- Bridges the two side rails of a cart and carries the socket post of a lamp frame.
- Datum: the post axis, at the level of the rails' top faces.
- Rails: 25 mm wide, centred 152.5 mm to each side; the plate is welded on top of them.
- Post: a tube of 73 mm outside and 61.5 mm bore, welded on upright.
- In the post lies a loose steel disc, 60 mm across, with an 8 mm hole at its centre and an M5 thread 15 mm to one side. It must be fixed from below.
- Struts stand on the rails and reach to 49.5 mm in front of the axis.
- Load: a shove on a lamp gives 106 N m sideways at the post.
- Rain runs down inside the post. 2,000 a year.

Half of the 106 N m goes to each rail. A plate 136 mm deep and 8 mm thick then sees 6 x 53,000/(136 x 8²) = 37 MPa. At 5 mm it would be 94 MPa, too near the 115 MPa that 6061-T6 keeps beside a weld.

It is laser cut to 318 x 136 mm. The ends stop 6 mm short of the rails' outer faces, which leaves a land for the bead. The front edge lies 46 mm from the axis, so it clears the struts by 3.5 mm; the rest of the depth runs back to 90 mm. An 8 mm hole under the post's centre drains it through the disc. A 5.5 mm hole, 15 mm to the side, takes the disc's M5 screw from below.

The part in CadQuery (millimetres):

```python
"""Post plate."""

import cadquery as cq

PLATE_W, PLATE_FRONT, PLATE_BACK, PLATE_T, DRAIN_D = 318, -46, 90, 8, 8
DISC_SCREW = 15
M5_HOLE = 5.5

plate = (
    cq.Workplane("XY")
    .center(0, (PLATE_FRONT + PLATE_BACK) / 2)
    .rect(PLATE_W, PLATE_BACK - PLATE_FRONT)
    .extrude(PLATE_T)
    .edges("|Z")
    .fillet(3)
)

# drain
plate = plate.cut(cq.Workplane("XY").circle(DRAIN_D / 2).extrude(PLATE_T))

plate = plate.cut(
    cq.Workplane("XY").center(DISC_SCREW, 0).circle(M5_HOLE / 2).extrude(PLATE_T)
)

result = plate
```
